A model-car servo needs a gearbox floor between metal case and cover. Heights run from the case's top face, X from mid-case; axes lie on the centre line.

- Plan 39.5×20 mm; cover sits at 2, walls 1.05. Case pocket ends at X 18.45, Y ±8.7.
- X −9.75: motor Ø17.4, face at 1.2, nose Ø6×1, M1.6 holes at Y ±6.2, clocking hole Ø1.3 at X −15.95; pinion Ø4.71 to 4.15.
- X −10.2: pin Ø1.97, foot at 5.3. A gear turns round it, hollow Ø9 to 6.15, Ø4.8 to 7.45.
- X −0.9: bush Ø6, 1.25 deep from 1.2; gear Ø14.2 at 2.85 to 3.85.
- X 9.9: bearing 6×12×3 from 4.85, 276 N sideways; sensor below, shaft Ø3, neck Ø4.9×0.9, peg Ø1.2 at X 13.9, M1.6 ears at Y ±6.85, height −2.5.
- Through-screws: M2 at ±17.3, ±7.55; M1.6 at 4.1, ±8.1. Inside the cover, pads reach 1.9 in from the M2 axes, and Ø3.6 bosses surround the M1.6.
- Gear centres hold 0.02.
- −10 to +60 °C; 5,000 yearly.

Four axes at different heights, a motor seat and a sensor seat in one small floor call for moulding, and 5,000 a year carries the tool. PA6-GF30 gives the stiffness. The tool is corrected on its first shots until the gear centres hold 0.02 mm.

The motor pinion stands almost under the outer pin, so a Ø8.4 tower bridges it: a tapered bore of about 5.4 clears the pinion, a 1.2 mm roof closes it, and the roof and a Ø4.2 post above it grip the pin over 2.1 mm. Tower and post keep about 0.3 mm from the gear round them. Both are cut away toward the centre gear, which then drops straight on to its pin and meets the motor pinion through the opening.

The bearing sits on a hollow Ø6.8 boss. Its load acts 4.35 mm above the floor, so the boss alone would see 276 × 4.35 / 28.9 = 42 MPa. A partial Ø9.6 collar and three 1.5 mm ribs relieve it. Lips 0.85 thick locate case and cover, and two guides 3 mm tall lead the cover on.

The part in CadQuery (millimetres):

```python
"""Gear deck. Only its edge is seen. The case's top face is at Z = 22."""

import cadquery as cq

LENGTH = 39.5
WIDTH = 20
CORNER = 1.8
SEAM = 0.15
DECK_Z = 22
COVER_Z = 24
DRAFT, CORE_DRAFT, STEP_DRAFT = 1, 0.7, 5
ROOT_R = 0.4  # inside corners of the mouldings
EDGE_R = 0.3


class Gear:
    def __init__(self, module, teeth, shift):
        self.module = module
        self.teeth = teeth
        self.shift = shift


PINION_M, WHEEL_A = Gear(0.3, 13, 0.35), Gear(0.3, 46, -0.35)
PINION_A, WHEEL_B = Gear(0.3, 14, 0.5), Gear(0.3, 48, -0.5)
PINION_C, WHEEL_OUT = Gear(0.4, 14, 0.3), Gear(0.4, 40, -0.3)


def tip_d(gear):
    return gear.module * (gear.teeth + 2 + 2 * gear.shift)


def centres(pinion, wheel):
    return pinion.module * (pinion.teeth + wheel.teeth) / 2


OUTPUT_X = 9.9
CENTRE_X = OUTPUT_X - centres(PINION_C, WHEEL_OUT)
OUTER_X = CENTRE_X - centres(PINION_A, WHEEL_B)
MOTOR_X = CENTRE_X - centres(PINION_M, WHEEL_A)
MOTOR_Z = 23.2
NOSE_D = 6
MOTOR_HOLE_R = 6.2
NOSE_PLAY = 0.04
RECESS_D = 17.6
MOTOR_SCREWS = [(MOTOR_X, y) for y in (MOTOR_HOLE_R, -MOTOR_HOLE_R)]
PEG_D, PEG_L, PEG_HOLE = 1.2, 0.8, 1.3  # motor and potentiometer each fit one way only
LOWER_BUSH_D, LOWER_BUSH_L, LOWER_BUSH_NOSE_L = 6, 1.6, 0.35
BUSH_PRESS = 0.04
BUSH_WALL = 1.2
END_PLAY = 0.05
GAP = 0.4
MOULD_PLAY = 0.2
EDGE = 0.15
LEAD_IN = 0.3
A_FACE = 1
B_FACE = 1.2
A_Z = MOTOR_Z + LOWER_BUSH_L + END_PLAY
B_Z = A_Z + A_FACE + GAP
OUT_Z = B_Z + B_FACE + GAP
HAT_BORE_H = 1.9
HUB_BORE_H = 3.2
PINION_M_Z = A_Z - GAP
PINION_M_L = 1.7
SKIRT_L = 1
BEARING_BORE = 6
RELIEF = 0.2
LOWER_BEARING_Z = OUT_Z - SKIRT_L
BOSS_PRESS = 0.02
WALL = 1.05
PAD = 1.9
SIDE_BOSS_D = 3.6
WHEEL_GAP = 0.3
TOP_SCREWS = [(4.1, y) for y in (8.1, -8.1)]
TOP_HOLE = 1.8
CORNER_X, CORNER_Y = 17.3, 7.55
CORNERS = [(sx * CORNER_X, sy * CORNER_Y) for sx in (1, -1) for sy in (1, -1)]
CASE_HOLE = 2.3
POCKET_X = CORNER_X + CASE_HOLE / 2
POCKET_W = 2 * CORNER_Y + CASE_HOLE
LIP_T, LIP_H, LIP_GAP, GUIDE_X, GUIDE_L, GUIDE_H = 0.85, 1, 0.08, -6, 14, 3
PLINTH_Z, PLINTH_D, WHEEL_A_ROOM = A_Z - GAP, 19, tip_d(WHEEL_A) + 0.5
TOWER_D, TOWER_Z, TOWER_BORE, TOWER_ROOF_Z = 8.4, B_Z + HAT_BORE_H - GAP, 5.4, PINION_M_Z + PINION_M_L + GAP
POST_D, POST_Z, POST_HOLE, OUTER_PIN_Z = 4.2, B_Z + HUB_BORE_H - END_PLAY, 1.95, 27.3
BOSS_D, BOSS_HOLE, BOSS_TOP_Z, BOSS_COLLAR_D, BOSS_RIB_T, BOSS_RIB_R, BOSS_RIB_Z = 6.8, 3.2, 29.75, 9.6, 1.5, 8.1, LOWER_BEARING_Z - GAP
POT_NECK_D = 4.9
POT_NECK_L = 0.9
POT_PEG_X = OUTPUT_X + 4
POT_EAR_Z, POT_EAR_T, POT_EAR_D, POT_PILOT, POT_PILOT_Z = 18.7, 0.8, 3.4, 1.4, 23.25
POT_SCREWS = [(OUTPUT_X, y) for y in (6.85, -6.85)]


def level(z, x=0):
    return cq.Workplane("XY", origin=(x, 0, z))


def turned(x, points):
    """A solid turned about the upright axis at x, from its (radius, z) points"""
    return cq.Workplane("XZ", origin=(x, 0, 0)).polyline(points).close().revolve(360, (0, 0), (0, 1))


def gear_room(z, height, inset=0):
    """The room of the gearbox: the walls, with a pad in each corner for a case screw."""
    side = 2 * (3 + PAD + inset)
    pads = (
        level(z)
        .pushPoints([(x * (1 + 3 / CORNER_X), y * (1 + 3 / CORNER_Y)) for x, y in CORNERS])
        .rect(side, side)
        .extrude(height)
        .edges("|Z")
        .fillet(PAD + inset)
    )
    return (
        level(z)
        .rect(LENGTH - 2 * (WALL + inset), WIDTH - 2 * (WALL + inset))
        .extrude(height)
        .cut(pads)
        .edges("|Z and (>X or <X or >Y or <Y)")
        .fillet(max(2 * ROOT_R - inset, RELIEF))
    )


def bush_seat(d, depth):
    """The hole that a bush is pressed into, from its mouth upward"""
    r = (d - BUSH_PRESS) / 2
    return turned(0, [(0, 0), (r + EDGE, 0), (r, EDGE), (r, depth), (0, depth)])


def motor_room():
    """What the motor's face, nose and pinion take out of the deck"""
    nose_r = (NOSE_D + NOSE_PLAY) / 2
    nose = turned(MOTOR_X, [
        (0, DECK_Z),
        (RECESS_D / 2, DECK_Z),
        (RECESS_D / 2, MOTOR_Z),
        (nose_r + EDGE, MOTOR_Z),
        (nose_r, MOTOR_Z + EDGE),
        (nose_r, PLINTH_Z),
        (0, PLINTH_Z),
    ])
    bore = turned(MOTOR_X, [
        (0, DECK_Z),
        (TOWER_BORE / 2 + END_PLAY, DECK_Z),
        (TOWER_BORE / 2, TOWER_ROOF_Z),
        (0, TOWER_ROOF_Z),
    ])
    return nose.union(bore)


guide = (
    cq.Workplane("XY")
    .box(GUIDE_L, LIP_T, GUIDE_H, centered=(True, True, False))
    .faces(">Z")
    .edges(">Y")
    .chamfer(GAP)
    .translate((GUIDE_X, WIDTH / 2 - WALL - LIP_GAP - LIP_T / 2, COVER_Z))
)

deck = (
    level(DECK_Z)
    .rect(LENGTH, WIDTH)
    .extrude(COVER_Z - DECK_Z)
    .edges("|Z")
    .fillet(CORNER)
    .faces("|Z")
    .edges()
    .chamfer(SEAM)
)

# Lip into the top cover, with two tall guides that take the cover before the pins meet their bushes; lips into the centre case
lip = (
    gear_room(COVER_Z, LIP_H, LIP_GAP)
    .cut(gear_room(COVER_Z, LIP_H, LIP_GAP + LIP_T))
    .cut(level(COVER_Z, TOP_SCREWS[0][0]).rect(SIDE_BOSS_D + 2 * EDGE_R, WIDTH).extrude(LIP_H))
    .faces(">Z")
    .edges()
    .chamfer(LEAD_IN)
)
deck = deck.union(lip).union(guide).union(guide.mirror("XZ"))
end_lip = (
    level(DECK_Z, POCKET_X - LIP_GAP - LIP_T / 2)
    .rect(LIP_T, 2 * (CORNER_Y - PAD))
    .extrude(-LIP_H, taper=STEP_DRAFT)
)
side_lips = (
    level(DECK_Z)
    .pushPoints([(OUTPUT_X, side * (POCKET_W / 2 - LIP_GAP - LIP_T / 2)) for side in (1, -1)])
    .rect(POT_EAR_D + 2 * LIP_H, LIP_T)
    .extrude(-LIP_H, taper=STEP_DRAFT)
)
deck = deck.union(end_lip).union(side_lips)

# The floor is raised over the motor and round the centre bush
plinth = (
    level(COVER_Z, MOTOR_X)
    .circle(PLINTH_D / 2)
    .extrude(PLINTH_Z - COVER_Z)
    .union(level(COVER_Z, CENTRE_X).circle(LOWER_BUSH_D / 2 + BUSH_WALL).extrude(PLINTH_Z - COVER_Z))
    .intersect(gear_room(COVER_Z, PLINTH_Z - COVER_Z, LIP_GAP + LIP_T / 2))
)
deck = deck.union(plinth)

# Tower behind the motor pinion, with a post for the outer pin. Both stand clear of wheel A, which drops straight on to its pin
for d, foot, top, room in ((TOWER_D, PLINTH_Z, TOWER_Z, WHEEL_A_ROOM), (POST_D, TOWER_Z, POST_Z, WHEEL_A_ROOM + 2 * END_PLAY)):
    wheel = level(foot, CENTRE_X).circle(room / 2).extrude(top - foot, taper=-CORE_DRAFT)
    deck = deck.union(level(foot, OUTER_X).circle(d / 2).extrude(top - foot, taper=CORE_DRAFT).cut(wheel))
deck = deck.cut(turned(OUTER_X, [
    (0, OUTER_PIN_Z),
    (POST_HOLE / 2, OUTER_PIN_Z),
    (POST_HOLE / 2, POST_Z - EDGE),
    (POST_HOLE / 2 + EDGE, POST_Z),
    (0, POST_Z),
]))

# The motor is centred by its nose, clocked by a peg, and drawn up by two screws
peg = turned(MOTOR_X - MOTOR_HOLE_R, [
    (0, MOTOR_Z - PEG_L),
    (PEG_D / 2 - 0.1, MOTOR_Z - PEG_L),
    (PEG_D / 2, MOTOR_Z),
    (0, MOTOR_Z),
])
deck = (
    deck.cut(motor_room())
    .union(peg)
    .cut(level(MOTOR_Z).pushPoints(MOTOR_SCREWS).circle(TOP_HOLE / 2).extrude(PLINTH_Z - MOTOR_Z))
)

# Seat of the centre bush; its floor is the half beside the motor
deck = deck.cut(
    bush_seat(LOWER_BUSH_D, LOWER_BUSH_L - LOWER_BUSH_NOSE_L)
    .rotate((0, 0, 0), (1, 0, 0), 180)
    .translate((CENTRE_X, 0, MOTOR_Z + LOWER_BUSH_L - LOWER_BUSH_NOSE_L))
)

# Boss that the lower bearing is pushed on to, hollow for the potentiometer's shaft. A collar, clear of wheel A, leads its load into three ribs
boss = (
    level(COVER_Z, OUTPUT_X)
    .circle(BOSS_D / 2)
    .extrude(LOWER_BEARING_Z - COVER_Z)
    .faces(">Z")
    .workplane()
    .circle((BEARING_BORE + BOSS_PRESS) / 2)
    .extrude(BOSS_TOP_Z - LOWER_BEARING_Z)
    .faces(">Z")
    .edges()
    .chamfer(LEAD_IN)
)
collar = (
    cq.Sketch()
    .circle(BOSS_COLLAR_D / 2)
    .rect(BOSS_RIB_T, 2 * BOSS_RIB_R)
    .push([(BOSS_RIB_R / 2, 0)])
    .rect(BOSS_RIB_R, BOSS_RIB_T)
    .reset()
    .push([(CENTRE_X - OUTPUT_X, 0)])
    .circle(WHEEL_A_ROOM / 2 + WHEEL_GAP, mode="s")
    .reset()
    .clean()
)
deck = deck.union(boss).union(
    level(COVER_Z, OUTPUT_X).placeSketch(collar).extrude(BOSS_RIB_Z - COVER_Z, taper=DRAFT)
)
shaft_hole = turned(OUTPUT_X, [
    (0, DECK_Z),
    (BOSS_HOLE / 2 + 0.15, DECK_Z),
    (BOSS_HOLE / 2, BOSS_TOP_Z),
    (0, BOSS_TOP_Z),
])
deck = (
    deck.cut(shaft_hole)
    .cut(level(DECK_Z, OUTPUT_X).circle(POT_NECK_D / 2 + END_PLAY).extrude(POT_NECK_L + 0.1))
    .cut(level(DECK_Z, POT_PEG_X).circle(PEG_HOLE / 2).extrude(PEG_L + MOULD_PLAY))
)

# Screw bosses of the potentiometer, and holes for the case's screws
ears = (
    level(POT_EAR_Z + POT_EAR_T)
    .pushPoints(POT_SCREWS)
    .circle(POT_EAR_D / 2)
    .extrude(DECK_Z - POT_EAR_Z - POT_EAR_T)
)
pilots = (
    level(POT_EAR_Z + POT_EAR_T)
    .pushPoints(POT_SCREWS)
    .circle(POT_PILOT / 2)
    .extrude(POT_PILOT_Z - POT_EAR_Z - POT_EAR_T)
)
deck = (
    deck.union(ears)
    .cut(pilots)
    .cut(level(DECK_Z).pushPoints(CORNERS).circle(CASE_HOLE / 2).extrude(COVER_Z - DECK_Z))
    .cut(level(DECK_Z).pushPoints(TOP_SCREWS).circle(TOP_HOLE / 2).extrude(COVER_Z - DECK_Z))
)

result = deck
```
